Design the side of a low vehicle's welded chassis, used left and right. It ties floor, end shelves and lift supports together and carries the covers. Datum: y along the vehicle from the drive axle, z from the floor, mm.

- Drive wheel, 150 diameter, axle at y = 0, z = 75, moves 12 up and down. It must come off sideways.
- Shelves end at y = ±600 and lie at z = 100 to 104; floor underside at z = 25. The floor turns up into bulkheads at y = ±376 to ±380. The lift supports meet the wall at z = 187 to 195, from y = ±90 to ±368. All are welded to it.
- Caps begin at z = 323. Ahead of y = -500 a scanner needs a free view above z = 279.
- Cover screws M4: y = ±400 and ±574 at z = 80, 140, 228; y = ±400 at z = 303; y = ±358 and ±100 at z = 75 and 308.
- Slot liner screws M3: y = -556 and -524, z = 260.
- A wheel pivot at y = -270 brings in up to 3.6 kN through gussets at y = -315 and -225.
- The 150 kg vehicle is hoisted by four shackles.
- 400 a year.

A flat 4 mm laser-cut steel plate does all of this without a bend. Every hole goes right through, so the same piece serves both sides.

The wheel arch is 170 wide and reaches 170 above the floor. That leaves 10 mm beside the tyre and 8 mm above it at full travel, and the wheel slides out through it. The top edge runs at 322 and steps down to 279 ahead of y = -500, clear of the scanner's view.

Six rounded windows take out about 3.4 kg. Below z = 218 none of them comes between y = -204 and -420, where the gussets bring in the pivot's load.

The M4 and M3 threads are cut straight into the plate: 4 mm gives an M4 nearly six turns, enough for covers. A 22 mm shackle hole near each end lets the vehicle hang from four points, about 370 N each if they share evenly. A rigid vehicle may hang on two opposite ones, about 740 N each; that shears the 21 mm of plate above a hole at under 5 MPa.

The part in CadQuery (millimetres):

```python
"""Side wall. Lies flat: x is the vehicle's y, y its height"""

import cadquery as cq

SLOT_Z = 279
CAP_Z = 323
SLOT_END = 500  # the scanner slot runs back to y = -500
FASCIA_SCREWS = [(-y, z) for y in (400, 574) for z in (80, 140)]
BAND_SCREWS = [(-400, 228), (-400, 303), (-574, 228)]
COVER_SCREWS = [(y, z) for y in (-358, -100, 100, 358) for z in (75, 308)]
LINER_SCREWS = [(-556, 260), (-524, 260)]
PLATE = 4
KEEL_Z = 25
APRON = 600
SHACKLE_AT, SHACKLE_HOLE = (440, 290), 22  # to hoist or tow it, with the caps and the covers over these holes off
ARCH_Y, ARCH_Z = 85, 170  # the wheel comes off sideways through the wall
SIDES = (1, -1)


def window(spots, w, h, r):
    """Rounded openings through the plate."""
    return cq.Workplane("XY").pushPoints(spots).rect(w, h).extrude(PLATE).edges("|Z").fillet(r)


wall = (
    cq.Workplane("XY")
    .polyline([(-APRON, KEEL_Z), (APRON, KEEL_Z), (APRON, CAP_Z - 1), (-SLOT_END, CAP_Z - 1), (-SLOT_END, SLOT_Z), (-APRON, SLOT_Z)])
    .close()
    .extrude(PLATE)
    .edges("|Z")
    .fillet(5)
)
arch = (
    cq.Workplane("XY")
    .box(2 * ARCH_Y, ARCH_Z, PLATE, centered=(True, False, False))
    .edges("|Z and >Y")
    .fillet(40)
)

result = (
    wall.cut(arch)
    .cut(window([(-162, 110)], 84, 110, 20))
    .cut(window([(228, 110)], 224, 110, 20))
    .cut(window([(-180, 256), (180, 256)], 320, 76, 20))
    .cut(window([(-487, 185), (487, 185)], 134, 106, 20))
    .faces(">Z")
    .workplane(origin=(0, 0, 0))
    .pushPoints([(s * y, z) for s in SIDES for y, z in FASCIA_SCREWS + BAND_SCREWS] + COVER_SCREWS)
    .hole(4)
    .pushPoints(LINER_SCREWS)
    .hole(3)
    .pushPoints([(s * SHACKLE_AT[0], SHACKLE_AT[1]) for s in SIDES])
    .hole(SHACKLE_HOLE)
)
```
